This is the leg that carries one castor of a 60 kg robot, outside its round body. Heights are from the floor, distances from the body's mounting face.

The face is upright: the base plate's edge from 70 to 80 mm, then a post 50 mm wide up to 160. The post has M6 threads on the centre line at 107 and 150 mm. The castor has an M12 stem 12 mm long, upright, 122.7 mm out, and its head seats at 164 mm. Below that it swings a 99 mm radius all round, with 36 mm of trail.

Worst load is 295 N at a wheel turned outward. Shop trolleys and shins will hit this leg, so nothing may stick out. 400 a year, four to a robot.

An angle does the whole job: an upright flange against the face and a level one over the castor. I extrude it in 6063-T6 and saw off slices 84 mm wide, so the inner 8 mm radius and the outer 5 mm one come with the profile.

Both flanges are 12 mm thick. The castor's stem then screws straight into 12 mm of thread, and no nut shows on top. The load bends the upright with 295 × 153 = 45 N m. Across a countersink, 70 mm of width is left, so the stress is about 27 MPa.

The swinging wheel passes the upright with 12 mm to spare. For shins and trolleys, the end is milled to a 42 mm radius about the stem, the upper edge is rounded 2 mm, and the two M6 screws are countersunk.

CAD program (FreeCAD, mm):

```python
"""Outrigger."""

import math
import FreeCAD as App
import Part
from FreeCAD import Vector

CLEAR = {3: 3.4, 4: 4.5, 5: 5.5, 6: 6.6, 8: 9}
BASE_Z = 70
FLAT_R = 228
ARM_W, ARM_T, ARM_Z, ARM_INNER_R, ARM_OUTER_R, ARM_EDGE = 84, 12, 164, 8, 5, 2
CASTOR_XY = 248
ARM_REACH = round(CASTOR_XY * math.sqrt(2) - FLAT_R, 1)
ARM_SCREW_Z, ARM_SINK = (107, 150), 13.44  # ISO 10642 M6


def outline(points, arcs):
    """A closed face through the points; arcs maps a side's index to the point its arc passes through."""
    edges = []
    for i, start in enumerate(points):
        end = points[(i + 1) % len(points)]
        if i in arcs:
            edges.append(Part.Arc(start, arcs[i], end).toShape())
        else:
            edges.append(Part.LineSegment(start, end).toShape())
    return Part.Face(Part.Wire(edges))


def outrigger_section(stock=0):
    """The extruded angle: x runs out from the base's flat, z is the height above the floor."""
    tip, top = ARM_REACH + ARM_W / 2 + stock, ARM_Z + ARM_T
    inner = ARM_INNER_R * (1 - math.sqrt(0.5))
    outer = ARM_OUTER_R * (1 - math.sqrt(0.5))
    points = [
        Vector(0, 0, BASE_Z),
        Vector(ARM_T, 0, BASE_Z),
        Vector(ARM_T, 0, ARM_Z - ARM_INNER_R),
        Vector(ARM_T + ARM_INNER_R, 0, ARM_Z),
        Vector(tip, 0, ARM_Z),
        Vector(tip, 0, top),
        Vector(ARM_OUTER_R, 0, top),
        Vector(0, 0, top - ARM_OUTER_R),
    ]
    return outline(points, {2: Vector(ARM_T + inner, 0, ARM_Z - inner), 6: Vector(outer, 0, top - outer)})


top = ARM_Z + ARM_T
slot = outline(
    [
        Vector(-ARM_REACH, -ARM_W / 2, 0),
        Vector(ARM_REACH, -ARM_W / 2, 0),
        Vector(ARM_REACH, ARM_W / 2, 0),
        Vector(-ARM_REACH, ARM_W / 2, 0),
    ],
    {1: Vector(ARM_REACH + ARM_W / 2, 0, 0), 3: Vector(-ARM_REACH - ARM_W / 2, 0, 0)},
)
arm = slot.extrude(Vector(0, 0, top))
arm = arm.makeFillet(ARM_EDGE, [e for e in arm.Edges if e.CenterOfMass.z > top - 0.01])

section = outrigger_section(1).translated(Vector(0, -ARM_W, 0))
arm = arm.common(section.extrude(Vector(0, 2 * ARM_W, 0)))

# M12 for the castor's stem
arm = arm.cut(Part.makeCylinder(12 / 2, ARM_T + 2, Vector(ARM_REACH, 0, ARM_Z - 1)))

inward = Vector(-1, 0, 0)
for z in ARM_SCREW_Z:
    hole = Part.makeCylinder(CLEAR[6] / 2, ARM_T + 2, Vector(ARM_T + 1, 0, z), inward)
    sink = Part.makeCone(ARM_SINK / 2, 0, ARM_SINK / 2, Vector(ARM_T, 0, z), inward)
    # room for the screw's head where the sink runs into the inner radius
    head = Part.makeCylinder(ARM_SINK / 2, ARM_INNER_R, Vector(ARM_T + ARM_INNER_R, 0, z), inward)
    arm = arm.cut(hole.multiFuse([sink, head]))

result = arm.removeSplitter()
Part.show(result)
```
